We need 150,000 doors a year for the battery bay under a baby's toy; each carries three AA cells (69 g, up to 14.5 mm across), also when the toy is dropped, may open only with a tool, and must keep its screw. Measured from the middle of the opening's front edge, on the outer face, the opening is 64.9 mm wide and 50.1 mm long in a 1.8 mm floor, with a bay 11.9 mm wide that runs on to 64 mm; the cells lie crosswise at 10, 25 and 40 mm, with their axes 9.3 mm up. Above the floor's front edge are pockets 2.5 mm high, one 16.4 mm wide and 4.3 mm deep in the middle and two 7.4 mm wide and 2.1 mm deep at 22.5 mm to each side, and an M2.5 insert starts 6.8 mm up at 55.6 mm, over a seat at 5.2 mm. Above the floor a ledge narrows the opening to 53.1 mm wide, from 2.4 to 47.7 mm; the pockets are open through it to the bay, and a channel 8.6 mm wide, with its roof 5.1 mm up, runs through it to the seat, which is 8.7 mm across.

The door has to hook in at the front and lock with one screw at the back. It is planned in ABS, 1.75 mm thick, so that it lies flush in the 1.8 mm floor with 0.25 mm of gap all round.

Three tabs, 1.5 mm thick, reach over the floor's edge. The middle one is 16 mm wide and reaches furthest, 4.2 mm. The door goes in tilted, tabs first.

A plate this thin would bow under falling cells, so three ribs 3 mm high run across it and keep it straight in that direction only. Two stand between the cells and one behind them, where round cells leave room. Two gussets carry the stiffness on into the narrow tongue.

Lengthwise, from the tabs to the screw, the plate alone must catch the cells. In a drop from 0.85 m they bring 0.069 kg x 9.81 x 0.85 = 0.58 J. That bends the plate by some 6 mm with about 190 N, and the moment of 1.7 N m on 64.4 x 1.75² / 6 = 33 mm³ gives about 50 MPa. Toward the tongue it is worse: the screw's share of 85 N acts 15.6 mm behind the last cell, and its 1.3 N m spreads over only some 31 mm of width there, or 16 mm³, which gives about 83 MPa. ABS yields at about 40 MPa, so the door as planned is too weak. Before it is made, the material must change to polycarbonate. That is about as stiff, at 2400 MPa, so 83 MPa means a strain of 3.5%, or some 4% as it softens; it yields only at about 6%, and ABS at about 2.5%. The shape can stay.

The tongue ends in an 8.2 mm boss that meets the seat under the insert. The screw's head seats 2.8 mm deep in it; being 2.1 mm high, it ends 0.7 mm below the face, where fingers can't turn it. A 6.2 mm recess, 0.5 mm deep, on the inner end takes a retaining washer, so the loosened screw stays in the door.

The model, in FreeCAD:

```python
"""Battery door, as it lies in the toy: y runs to the back, z up into the bay.

The middle of the opening's front edge, on the outer face, is at (0, 36.95, 9).
"""

import math
import FreeCAD as App
import Part
from FreeCAD import Vector

FRAME_WALL = 1.8
RIB = 1.4
RIB_DRAFT = 0.6
CLEAR_D = 2.9
RECESS_D = 5.6
TUBE_D = 8.2
SCREW_FLOOR = 1.6
BELLY_Z = 9
FLOOR_Z = BELLY_Z + FRAME_WALL
DOOR_HALF = 32.2
DOOR_Y = (37.2, 86.8)
TONGUE_R = 5.7
TONGUE_Y = 95
DOOR_SCREW_Y = 92.6
DOOR_TABS, TOE_T = [(-22.5, 7, 2), (0, 16, 4.2), (22.5, 7, 2)], 1.5  # x, width, reach past the door's front edge
DOOR_RIB_X = 25.5
DOOR_RIB_H = 3
GUSSET_X = 3.2
TONGUE_ROOT = 1
INSERT_Z = 15.8
DOOR_SEAT = 11.8
KEEPER_D = 6
KEEPER_T = 0.5
CELL_Y = (47, 62, 77)
CELL_Z = 18.3
CELL_D = 14.3
CELL_PITCH = 15
BAY_Y = (CELL_Y[0] - CELL_PITCH / 2, CELL_Y[2] + CELL_PITCH / 2)


def cos(degrees):
    return math.cos(math.radians(degrees))


def tan(degrees):
    return math.tan(math.radians(degrees))


def outline(corners, z, grow=0.0):
    """The wire at height z through anticlockwise corners (x, y, radius), grown all round."""
    spots, arcs = [Vector(x, y, z) for x, y, _ in corners], []
    for k, (_, _, radius) in enumerate(corners):
        a = spots[k] - spots[k - 1]
        b = spots[(k + 1) % len(spots)] - spots[k]
        a.normalize()
        b.normalize()
        turn = math.degrees(math.atan2(a.cross(b).z, a.dot(b)))
        out = Vector(a.y + b.y, -a.x - b.x, 0)
        out.normalize()
        corner = spots[k] + out * (grow / cos(turn / 2))
        r = radius and radius + math.copysign(1, turn) * grow
        reach = r * abs(tan(turn / 2))
        arcs.append((corner - a * reach, corner - out * math.copysign(r / cos(turn / 2) - r, turn), corner + b * reach))
    edges = []
    for k, arc in enumerate(arcs):
        edges.append(Part.LineSegment(arcs[k - 1][2], arc[0]).toShape())
        if corners[k][2]:
            edges.append(Part.Arc(*arc).toShape())
    return Part.Wire(edges)


def drawn(corners, root, tip, draft=RIB_DRAFT):
    """A drafted prism along z: its outline holds at the tip, and it thickens toward the root."""
    grow = abs(tip - root) * tan(draft)
    return Part.makeLoft([outline(corners, root, grow), outline(corners, tip)], True, True)


def block(x0, x1, y0, y1, root, tip):
    return drawn([(x0, y0, 0), (x1, y0, 0), (x1, y1, 0), (x0, y1, 0)], root, tip)


def peg(d, root, tip, at=(0, 0), draft=RIB_DRAFT):
    """A drafted boss or core pin along z, d across at its tip."""
    height = abs(tip - root)
    return Part.makeCone(d / 2 + height * tan(draft), d / 2, height, Vector(at[0], at[1], root), Vector(0, 0, tip - root))


def door_outline(root=0):
    (front, back), r = DOOR_Y, TONGUE_R
    return [(-DOOR_HALF, front, 4), (DOOR_HALF, front, 4), (DOOR_HALF, back, 4), (r, back, root), (r, TONGUE_Y + r, r - 0.1), (-r, TONGUE_Y + r, r - 0.1),
            (-r, back, root), (-DOOR_HALF, back, 4)]


top, end, at = FLOOR_Z - 0.05, INSERT_Z - SCREW_FLOOR, (0, DOOR_SCREW_Y)
door = drawn(door_outline(TONGUE_ROOT), BELLY_Z, top)

parts = []
for x, wide, reach in DOOR_TABS:
    parts.append(Part.makeBox(wide, 2.1, 0.25 + TOE_T, Vector(x - wide / 2, DOOR_Y[0], top)))
    parts.append(Part.makeBox(wide, reach + 1, TOE_T, Vector(x - wide / 2, DOOR_Y[0] - reach, top + 0.25)))

ribs = [*(y + CELL_PITCH / 2 for y in CELL_Y[:2]), BAY_Y[1] - 0.9]  # between the cells and behind them
for y in ribs:
    parts.append(block(-DOOR_RIB_X, DOOR_RIB_X, y - 0.55, y + 0.55, top, top + DOOR_RIB_H))

cell_room = Part.makeCylinder((CELL_D + 0.5) / 2, 2 * TONGUE_R, Vector(-TONGUE_R, CELL_Y[2], CELL_Z), Vector(1, 0, 0))
for x in (GUSSET_X, -GUSSET_X):  # carry the tongue
    parts.append(block(x - RIB / 2, x + RIB / 2, CELL_Y[2], DOOR_SCREW_Y, top, top + DOOR_RIB_H).cut(cell_room))

parts.append(peg(TUBE_D, top, end, at))
door = door.multiFuse(parts).removeSplitter()

door = door.cut(peg(RECESS_D, BELLY_Z - 1, DOOR_SEAT, at))
door = door.cut(Part.makeCylinder(CLEAR_D / 2, end - BELLY_Z, Vector(at[0], at[1], BELLY_Z)))
door = door.cut(peg(KEEPER_D + 0.2, end + 1, end - KEEPER_T, at))

result = door.removeSplitter()
Part.show(result)
```
